A payload rack hangs under a drone from a round socket. This part joins the socket to the aircraft's two belly rails. Datum: the socket's axis; x runs aft, along the rails.

- The rails lie on top of the part at y = ±42. They are 10 mm wide, with M3 threads every 15 mm, from x = −45 to 45.
- The socket, 42 mm across, hangs below on four M4 screws, at 11 mm from the axis along x and y.
- A cable plug 17 mm across comes down past the part at (68, 22).

Rack and loads weigh up to 7.5 kg, and loads at one end of the rack pitch it with 5.6 N m. Double both for gusts: 150 N and 11 N m. It works outdoors. Every gram counts. One per aircraft, 120 a year.

Everything to be joined is flat, so this is a plate: 3 mm 6061-T6, laser-cut and anodised.

It is 80 x 96 mm, from x = −25 to 55. The screws into the rails are at x = −15 and 45, which gives a 60 mm base against pitching. The rear edge ends 4.5 mm short of the cable plug.

A recess of 42 x 22 mm in each side takes out about 14 g and leaves a 52 mm web between two cross bars, each 19 mm wide beside the recess. The front bar carries more. It takes three quarters of the pull and 183 N from the pitching couple: 112 + 183 = 295 N, half to each rail. In the recess's corner, 14 mm from the screw, 2.1 N m on 34.5 mm³ makes 60 MPa, a quarter of what the alloy bears before it yields. The recesses have 10 mm corners, so the stress does not pile up there.

The model, in CadQuery:

```python
"""Adapter plate."""

import cadquery as cq

CLEAR = {3: 3.4, 4: 4.5}
RAIL_Y = 42
RAIL_PITCH = 15
ADAPTER_X, ADAPTER_W, ADAPTER_T = (-25, 55), 96, 3
ADAPTER_SCREWS = [(x * RAIL_PITCH, y) for x in (-1, 3) for y in (-RAIL_Y, RAIL_Y)]
NECK_SCREWS = [(11, 0), (0, 11), (-11, 0), (0, -11)]

notch = (
    cq.Workplane("XY")
    .center(RAIL_PITCH, ADAPTER_W / 2)
    .rect(42, 44)
    .extrude(ADAPTER_T)
    .edges("|Z")
    .fillet(10)
)

result = (
    cq.Workplane("XY")
    .center(sum(ADAPTER_X) / 2, 0)
    .rect(ADAPTER_X[1] - ADAPTER_X[0], ADAPTER_W)
    .extrude(ADAPTER_T)
    .edges("|Z")
    .fillet(6)
    .cut(notch)
    .cut(notch.mirror("XZ"))
    .faces(">Z")
    .workplane(origin=(0, 0, 0))
    .pushPoints(ADAPTER_SCREWS)
    .hole(CLEAR[3])
    .pushPoints(NECK_SCREWS)
    .hole(CLEAR[4])
)
```
